First reduction wheel of a small servo, turning at up to 5,700 rpm. Heights in mm from the wheel's underside.
- Driving pinion: brass, 9 teeth, module 0.2, 20°, shift +0.5, from -0.2 to 1.4, centres 5.3 apart. It pushes with up to 1.5 N, either way.
- Ratio 9:44.
- The wheel sits fast on a steel pinion whose foot has 8 stub teeth, 2.56 across, of module 0.3 form with a 1.95 root; it must pass on 6 mN m.
- A thrust pad 3.8 across lies 0.05 below.
- The next wheel starts at 1.2; a 1.5 shaft stands 5.55 from the axis.
- The shop hobs nothing finer than module 0.3.
- Greased, some dust. One per servo, 100,000 servos a year.

Teeth of module 0.2 can't be hobbed here, but a mould can form them, and the load is small enough for acetal. With 1.5 N at the tip of one tooth, the stress is 1.5 x 0.32 / (0.8 x 0.30² / 6), about 40 MPa. That holds because the root is one full arc that runs into the flanks without a corner.

The 44 teeth reach 9.0 mm across, which leaves 0.3 mm to the neighbouring shaft. The face is 0.8 mm, so 0.4 mm stays free under the next wheel. Tooth thickness is cut by 0.05 mm for backlash.

A plain press fit in plastic would creep and slip, so the bore has keys 0.18 mm deep that reach into the gaps between the steel stubs. Three gates feed the wheel evenly. They lie in dimples 0.3 mm deep, outside the thrust pad, so no gate mark rubs.

The part in FreeCAD (millimetres):

```python
"""First gear. On +X it has a gap, and its pinion a tooth."""

import math
import FreeCAD as App
import Part
from FreeCAD import Vector

BREAK = 0.1
PRESSURE_ANGLE, DEDENDUM = 20, 1.25
ROOT_RISE, FULL_ROOT_RISE = 0.2, 0.64       # modules from the root to where its arc meets the flank; the moulded wheel's arc runs into the flank without a corner


class Teeth:
    def __init__(self, module, count, shift, addendum, backlash, dedendum=DEDENDUM, root_rise=ROOT_RISE):
        self.module, self.count, self.shift = module, count, shift
        self.addendum, self.backlash = addendum, backlash
        self.dedendum, self.root_rise = dedendum, root_rise


WHEEL_1 = Teeth(0.2, 44, -0.5, 1, 0.05, root_rise=FULL_ROOT_RISE)
PINION_1 = Teeth(0.3, 8, 0.5, 0.9, 0)
FACE_1 = 0.8
HUB = 2.5
KEY_DEPTH = 0.18                            # the acetal wheel has moulded keys between the stubs
GATE_R, DIMPLE_D, DIMPLE_DEPTH = 2.9, 1.2, 0.3      # its three gates lie sunk, outside its thrust pad
ORIGIN = Vector(0, 0, 0)
UP = Vector(0, 0, 1)


def tip_d(teeth):
    return teeth.module * (teeth.count + 2 * (teeth.addendum + teeth.shift))


def gear_outline(teeth):
    """Involute spur teeth with round roots, the first one on +X."""
    m, count, shift = teeth.module, teeth.count, teeth.shift
    alpha = math.radians(PRESSURE_ANGLE)
    pitch_r, tip_r = m * count / 2, tip_d(teeth) / 2
    base_r, root_r = pitch_r * math.cos(alpha), pitch_r + (shift - teeth.dedendum) * m
    thickness = m * (math.pi / 2 + 2 * shift * math.tan(alpha)) - teeth.backlash
    round_r = root_r + teeth.root_rise * m
    start_r = max(base_r, round_r)

    def flank(r, tooth, side):
        roll = math.acos(min(base_r / r, 1))
        half = thickness / (2 * pitch_r) + math.tan(alpha) - alpha - math.tan(roll) + roll
        angle = 2 * math.pi * tooth / count + side * half
        return Vector(r * math.cos(angle), r * math.sin(angle), 0)

    # Two arcs follow each involute
    radii = [start_r + (tip_r - start_r) * share for share in (0, 0.1, 0.3, 0.65, 1)]
    tooth = []
    for side in (-1, 1):
        if round_r < base_r:
            tooth.append(Part.LineSegment(flank(round_r, 0, side), flank(base_r, 0, side)).toShape())
        tooth.append(Part.Arc(*[flank(r, 0, side) for r in radii[:3]]).toShape())
        tooth.append(Part.Arc(*[flank(r, 0, side) for r in radii[2:]]).toShape())
    tooth.append(Part.Arc(flank(tip_r, 0, -1), Vector(tip_r, 0, 0), flank(tip_r, 0, 1)).toShape())
    root = Vector(root_r * math.cos(math.pi / count), root_r * math.sin(math.pi / count), 0)
    tooth.append(Part.Arc(flank(round_r, 0, 1), root, flank(round_r, 1, -1)).toShape())
    edges = [edge.rotated(ORIGIN, UP, 360 * k / count) for k in range(count) for edge in tooth]
    return Part.Face(Part.Wire(Part.sortEdges(edges)[0]))


gear = gear_outline(WHEEL_1).rotated(ORIGIN, UP, 180 / WHEEL_1.count).extrude(UP * FACE_1)

# The hub cylinder's seam lies in a gap of the pinion, so that no tooth tip is split
hub = Part.makeCylinder(HUB / 2, FACE_1).rotated(ORIGIN, UP, 180 / PINION_1.count)
gear = gear.cut(gear_outline(PINION_1).extrude(UP * FACE_1).common(hub))
gear = gear.cut(Part.makeCylinder(HUB / 2 - KEY_DEPTH, FACE_1))

dimple = Part.makeCone(DIMPLE_D / 2 + BREAK, DIMPLE_D / 2, DIMPLE_DEPTH, Vector(GATE_R, 0, 0))
for k in range(3):
    gear = gear.cut(dimple.rotated(ORIGIN, UP, 120 * k))

result = gear
Part.show(result)
```
